Eight small parts a year are needed to keep M6 screws tight where they clamp plastic. In a combat robot each screw passes through a plastic cover 3.8 mm thick and a plastic wall 6.35 mm thick, and pulls them against an aluminium plate. The screw is tightened to 4 N m, and its head is 10.5 mm across. The plastic should be squeezed by 0.3 mm and no more, however the robot is shaken, and the part must stay in the wall when the screw and cover are off. The holes through the plastic will be made to suit.

Plastic under a screw head creeps and lets the preload go, so a metal tube has to carry it. Wall and cover add up to 10.15 mm; a sleeve 9.85 mm long lets the head squeeze them by 0.3 mm and then seats it on metal.

At 4 N m an M6 screw pulls about 4 / (0.2 × 0.006) = 3.3 kN. The bore is 6.4 mm to clear the screw. With 8 mm outside, 18 mm² of section remains, and 13 mm² at the chamfered end, where the stress is 250 MPa. 7075-T6 bears that with about half its yield in hand. At 8 mm the sleeve also stays well inside the screw's head, which leaves a ring of head to press on the cover.

It is turned and parted from bar, then faced to length, since the length sets the squeeze. A 0.2 mm chamfer at one end starts it into the wall, where a slightly small hole grips it.

CAD program (build123d, mm):

```python
"""Cheek sleeve. A compression limiter: pressed through the plastic wall, it stands on the aluminium plate at z = 0."""

from build123d import *

EAR_Y = 100
UP_Y = 83.5
UP_T = 6.35
UP_OUT_Y = UP_Y + UP_T
BOLT_HOLE = 6.4
CHEEK_T = EAR_Y - UP_OUT_Y
SLEEVE_D = 8
NIP = 0.3
SLEEVE_L = CHEEK_T - NIP


def half_section(*points):
    """The section of a round piece, from (radius, z) corners."""
    with BuildSketch(Plane.XZ) as section:
        with BuildLine():
            Polyline(*points, close=True)
        make_face()
    return section.sketch


hole, r = BOLT_HOLE / 2, SLEEVE_D / 2
with BuildPart() as sleeve:
    revolve(half_section((hole, 0), (r - 0.2, 0), (r, 0.2), (r, SLEEVE_L), (hole, SLEEVE_L)), Axis.Z)

result = sleeve.part
```
